The speed drive of a 1.1 kW pump needs a housing on top of the motor that also cools it. Plan positions are from the box's middle, x towards the fan; heights are from the floor.
- Motor: shaft at 75; fan cover 122 square, 30 corners. Mounting face at 139, M5 at x −89 and 13, y ±18. Leads through 17 mm at (−89, 0), inside a 19 x 2 O-ring.
- Lid: 240 x 268, walls 3, M5 at (±105.5, ±118), height 160; joint arched across, radius 670, crown 165.5, under a foam gasket squeezed to 3.
- Board: underside 166, M3 at (−65, −70), (−65, 54), (101, −70), (101, 73), (23.5, −87), (0, ±87).
- Hot parts: seats at 156, M3 at (−51.65, 0), (−12.35, 0), (14, 0), (38, −18), (40, 0), (56, 9).
- Four M20 x 1.5 cable entries; earthing points inside and out.
- IP55; 20,000 a year.

Heat, sealing and many fixing points in one piece point to die-cast A380, machined only at seats, threads and mounting holes.

The box straddles the motor. Two troughs drop to 108 mm, 31 mm below the mounting face, and gain room for cables without adding height. Between them an arched tunnel clears the fan cover.

The hot parts sit on raised pads on the tunnel's roof. Fins below the roof hang down to 141 mm, up to about 10 mm deep at a 9 mm pitch, and carry the heat to the air over the motor.

Walls are 3 mm with draft, and bosses rise to each screw. Four pillars take the mounting screws from inside. Their holes open outside the O-ring, so each screw needs a sealing washer under its head. A neck carries the leads down to the O-ring. The cable entries are in the floor of one trough, facing down, so water runs off them. Ribs inside the rim centre the lid. An M4 post inside takes the supply's earth wire, and an M5 boss underneath takes an outside bond.

CAD program (CadQuery, mm):

```python
"""Drive box."""

from math import radians, tan
import cadquery as cq

PITCH = {3: 0.5, 4: 0.7, 5: 0.8, 6: 1, 8: 1.25, 20: 1.5}
FIN_PITCH = 9
BOX_L = 240
BOX_W = 268
BOX_Z = 108
BOX_T = 3
SEAM_Z = 165.5
SEAM_R = 670
TUNNEL_Y, TUNNEL_Z, TUNNEL_DROP, BOX_FIN_Z = 45, 151.5, 6, 141
MOUNT_XS = (-89, 13)
MOUNT_Y = 18
MOUNT_Z = 139
PAD_Z = 156
LEAD_HOLE = 17
NECK_BOSS = 29
MOUNTS = [(x, y) for x in MOUNT_XS for y in (-MOUNT_Y, MOUNT_Y)]
ENTRIES, ENTRY_Z = [(x, -116) for x in (-66, -12, 30, 72)], 104  # EN 60423 M20 x 1.5
BOND, BOND_Z = (-102, -72), 100
EARTH, EARTH_Z = (-95, -58), 146  # the supply's earth wire is clamped to the casting here
POSTS, POST_Z = [(x, y) for x in (-105.5, 105.5) for y in (-118, 118)], 160  # far enough in for the lid's screw wells, which stand on them, to clear its walls
LID_SHOULDER = 221
LID_T = 3
GUIDE_XS = (-87, -39, 9, 51, 91)
GUIDE_PITCH = 52
GUIDE_PLAY = 0.7
POWER_Z = 166
POWER_SCREWS, FILTER_EARTH = [(-65, -70), (-65, 54), (101, -70), (101, 73)], (23.5, -87)
GUARD_SCREWS = [(0, -87), (0, 87)]
BOARD_POSTS = [*POWER_SCREWS, FILTER_EARTH, *GUARD_SCREWS]
MODULE_X = -32
MODULE_SIZE = (44.4, 22, 5.4)
MODULE_HOLES = 39.3
MODULE_SCREWS = [(MODULE_X + s * MODULE_HOLES / 2, 0) for s in (-1, 1)]
GBJ, TO_3PF, TO_220 = ((20, 30, 4.6), 9, 14.5, (-12.5, -2.5, 5, 12.5)), ((26.5, 15.5, 5.5), 4.5, 25.5, (-5.45, 0, 5.45)), ((16, 10.2, 4.5), 3.2, 16.3, (-2.54, 2.54))
COOLED = {"Bridge rectifier": ((38, -18), -90, GBJ), "Boost switch": ((40, 0), 90, TO_3PF), "Boost diode": ((56, 9), 90, TO_220),
          "Thermostat": ((14, 0), 180, TO_220)}  # screwed to the finned floor under the board
SINK_SCREWS = MODULE_SCREWS + [screw for screw, *_ in COOLED.values()]


def level(z):
    return cq.Workplane("XY", origin=(0, 0, z))


def lengthwise():
    """The workplane of sections (y, z) that run the length of the box and beyond."""
    return cq.Workplane("YZ", origin=(-BOX_L, 0, 0))


def bore(places, z, d, depth, way=-1):
    """A hole at each place into the face at z: down, or with way=1 up."""
    return level(z).pushPoints(places).circle(d / 2).extrude(way * depth)


def tapped(places, z, size, depth, way=-1):
    core = bore(places, z, size - PITCH[size], depth + 2 * PITCH[size], way)
    return bore(places, z, size, depth, way).union(core)


def boss(places, d, start, end, angle=1.5):
    """A drafted round at each place: d across at start, widening toward end."""
    height = abs(end - start)
    cone = cq.Solid.makeCone(d / 2, d / 2 + height * tan(radians(angle)), height, dir=cq.Vector(0, 0, end - start))
    return level(start).pushPoints(places).eachpoint(lambda loc: cone.moved(loc))


def rounded(length, width, r):
    return cq.Sketch().rect(length, width).vertices().fillet(r).reset()


def square(pitch):
    return [(x * pitch / 2, y * pitch / 2) for x, y in ((1, 1), (-1, 1), (-1, -1), (1, -1))]


def below_seam(lift=0):
    """All that lies under the arched joint of box and lid."""
    return cq.Workplane("YZ", origin=(-BOX_L, 0, SEAM_Z - SEAM_R)).circle(SEAM_R + lift).extrude(2 * BOX_L)


def facet(sx, sy):
    """The plane, facing inward, and the corners of the facet at one corner of the box."""
    a, b, c = (cq.Vector(sx * x, sy * y, z) for x, y, z in ((BOX_L / 2 - 1, 83, BOX_Z), (BOX_L / 2 - 0.2, 132, 146), (BOX_L / 2 - 6.5, 121, BOX_Z)))
    return cq.Plane(a, b - a, (b - a).cross(c - a) * (sx * sy)), (a, b, c)


def tub(inset):
    """The box's outside, or with an inset its room: two troughs that straddle the motor."""
    w, end, floor, top = BOX_W / 2 - inset, BOX_L / 2 - inset, BOX_Z + inset, SEAM_Z + 5
    side = [(w - 13, floor), (w - 9, 140 + inset / 2), (w - 0.6, 146.5 + inset / 2), (w, top)]
    body = lengthwise().polyline(side + [(-y, z) for y, z in side[::-1]]).close().extrude(2 * BOX_L)

    # the drafted ends and corners
    depth = top + 1 - floor
    rim = rounded(2 * end + 0.6, 2 * w + 0.4, 4 - inset).wires().val()
    foot = rim.offset2D(-depth * tan(radians(1.2)), "intersection")[0]
    block = cq.Solid.makeLoft([rim.moved(cq.Location((0, 0, top))), foot.moved(cq.Location((0, 0, top - depth)))])
    body = body.intersect(cq.Workplane(obj=block))

    # the band over the cable entries
    band = level(148 + inset).center(-3, 12 - BOX_W / 2).rect(2 * end - 24, 20 - 2 * inset).extrude(-20.5, taper=3)
    body = body.union(band).union(boss(ENTRIES, 27.6 - 2 * inset, ENTRY_Z + 2 * inset, 132))

    for corner in square(2):
        plane, _ = facet(*corner)
        body = body.cut(cq.Workplane(plane).workplane(offset=inset).rect(500, 500).extrude(-100))

    # the tunnel over the motor
    y, eaves = TUNNEL_Y + inset, TUNNEL_Z - TUNNEL_DROP + inset
    tunnel = (
        lengthwise()
        .moveTo(-63.5 - inset, 100)
        .lineTo(63.5 + inset, 100)
        .lineTo(63 + inset, 110)
        .radiusArc((y + 0.4, 135 + inset / 2), -32 - inset)
        .lineTo(y, eaves)
        .threePointArc((0, TUNNEL_Z + inset), (-y, eaves))
        .lineTo(-y - 0.4, 135 + inset / 2)
        .radiusArc((-63 - inset, 110), -32 - inset)
        .close()
        .extrude(2 * BOX_L)
    )
    return body.cut(tunnel)


def hood(inset):
    """The lid's outside up to its shoulder, or with an inset its room."""
    w, end, low = BOX_W / 2 - inset, BOX_L / 2 + 0.3 - inset, SEAM_Z - 20
    side = [(w + 0.1, low), (w - 0.1, 160), (w - 3.5, LID_SHOULDER - inset)]
    lean = 100 * tan(radians(1.5))
    ends = (
        cq.Workplane("XZ", origin=(0, BOX_W, 0))
        .polyline([(-end, low), (end, low), (end - lean, low + 100), (lean - end, low + 100)])
        .close()
        .extrude(2 * BOX_W)
    )
    return lengthwise().polyline(side + [(-y, z) for y, z in side[::-1]]).close().extrude(2 * BOX_L).intersect(ends)


def lid_guides():
    """Ribs inside the box's wall; their tips centre the lid and back its gasket."""
    height = SEAM_Z + 5 - BOX_Z
    draft = 2 * height * tan(radians(1))
    return (
        level(BOX_Z)
        .rarray(BOX_L - 2 * BOX_T, GUIDE_PITCH, 2, 4)
        .rect(6 + draft, 1.6 + draft)
        .extrude(height, taper=1)
        .union(
            level(BOX_Z)
            .pushPoints([(x, s * (BOX_W / 2 - BOX_T)) for x in GUIDE_XS for s in (-1, 1)])
            .rect(1.6 + draft, 6 + draft)
            .extrude(height, taper=1)
        )
        .intersect(tub(1))
        .intersect(below_seam(5))
        .intersect(below_seam(0.3).union(hood(LID_T + GUIDE_PLAY)))
    )


def box_room():
    room = (
        tub(BOX_T)
        .cut(lid_guides())
        .cut(boss(POSTS, 9.5, POST_Z, BOX_Z, 1))
        .cut(boss([EARTH], 9, EARTH_Z, BOX_Z, 1))
        .cut(boss(BOARD_POSTS, 7, POWER_Z, BOX_Z, 1))
        .cut(boss(MOUNTS, 10, PAD_Z, BOX_FIN_Z, 1))
        .union(boss(MOUNTS, 4.4, MOUNT_Z - 1, PAD_Z + 1, 1))
        .cut(boss([BOND], 9, BOX_Z + 6, BOX_Z, 2))
    )
    # the power module's seat
    seat = level(TUNNEL_Z).placeSketch(rounded(MODULE_SIZE[0] + 4, MODULE_SIZE[1], 2)).extrude(PAD_Z - TUNNEL_Z, taper=3)
    room = room.cut(seat.translate((MODULE_X, 0, 0)))
    for screw, angle, ((length, width, _), top, *_) in COOLED.values():
        seat = level(TUNNEL_Z).placeSketch(rounded(length + 1, width + 1, 1)).extrude(PAD_Z - TUNNEL_Z, taper=3)
        seat = seat.translate((length / 2 - top, 0, 0)).rotate((0, 0, 0), (0, 0, 1), angle)
        room = room.cut(seat.translate((*screw, 0)))
    return room.union(boss([(MOUNT_XS[0], 0)], LEAD_HOLE, MOUNT_Z - 1, PAD_Z, 8))


def box_fins():
    fins = level(TUNNEL_Z + 1).rect(BOX_L - 0.4, 2 * TUNNEL_Y + 3).extrude(BOX_FIN_Z - TUNNEL_Z - 1, taper=1.2)
    for y in (FIN_PITCH * (k - 4.5) for k in range(10)):
        depth = TUNNEL_Z - BOX_FIN_Z + 0.5 - TUNNEL_DROP * (y / TUNNEL_Y) ** 2
        wide, narrow = 5.8 / 2, 5.8 / 2 - depth * tan(radians(3))
        slot = (
            cq.Workplane("YZ", origin=(-BOX_L, y, BOX_FIN_Z - 1))
            .polyline([(-wide, 0), (wide, 0), (narrow, depth), (-narrow, depth)])
            .close()
            .extrude(2 * BOX_L)
            .edges("|X")
            .edges(">Z")
            .fillet(2.2)
        )
        fins = fins.cut(slot)
    return fins


def box_casting():
    casting = tub(0).intersect(below_seam())
    for plane, (a, b, c) in (facet(*corner) for corner in square(2)):  # a sunk panel in each facet, open downward
        panel = (
            cq.Workplane(plane)
            .polyline([plane.toLocalCoords(p + (p - b) * 0.15) for p in (a, b, c)])
            .close()
            .offset2D(-2)
            .extrude(0.7, taper=62)
        )
        casting = casting.cut(panel)
    return (
        casting.union(box_fins())
        .union(tub(BOX_T + 0.1))  # posts and ribs rise over the joint
        .union(boss(MOUNTS, 10.5, MOUNT_Z, TUNNEL_Z + 1))
        .union(boss([(MOUNT_XS[0], 0)], NECK_BOSS, MOUNT_Z, TUNNEL_Z + 1))
        .union(boss(SINK_SCREWS, 6.5, BOX_FIN_Z + 1, TUNNEL_Z + 1))
        .union(boss([BOND], 10, BOND_Z, BOX_Z + 1))
        .cut(boss([(x, 0.99 * y) for x, y in POSTS], 4.4, POST_Z - 21, BOX_Z - 1, 1))  # cores out the posts
        .cut(box_room())
    )


part = box_casting()
for places, z, size, depth in ((POSTS, POST_Z, 5, 10.5), ([EARTH], EARTH_Z, 4, 9), (BOARD_POSTS, POWER_Z, 3, 7.5), (SINK_SCREWS, PAD_Z, 3, 8.5)):
    part = part.cut(tapped(places, z, size, depth))
part = part.cut(bore(MOUNTS, PAD_Z + 1, 5.5, PAD_Z + 1))
part = part.cut(bore(ENTRIES, ENTRY_Z, 20, 2 * BOX_T + 1, way=1))
part = part.cut(tapped([BOND], BOND_Z, 5, 8.5, way=1))

result = part
```
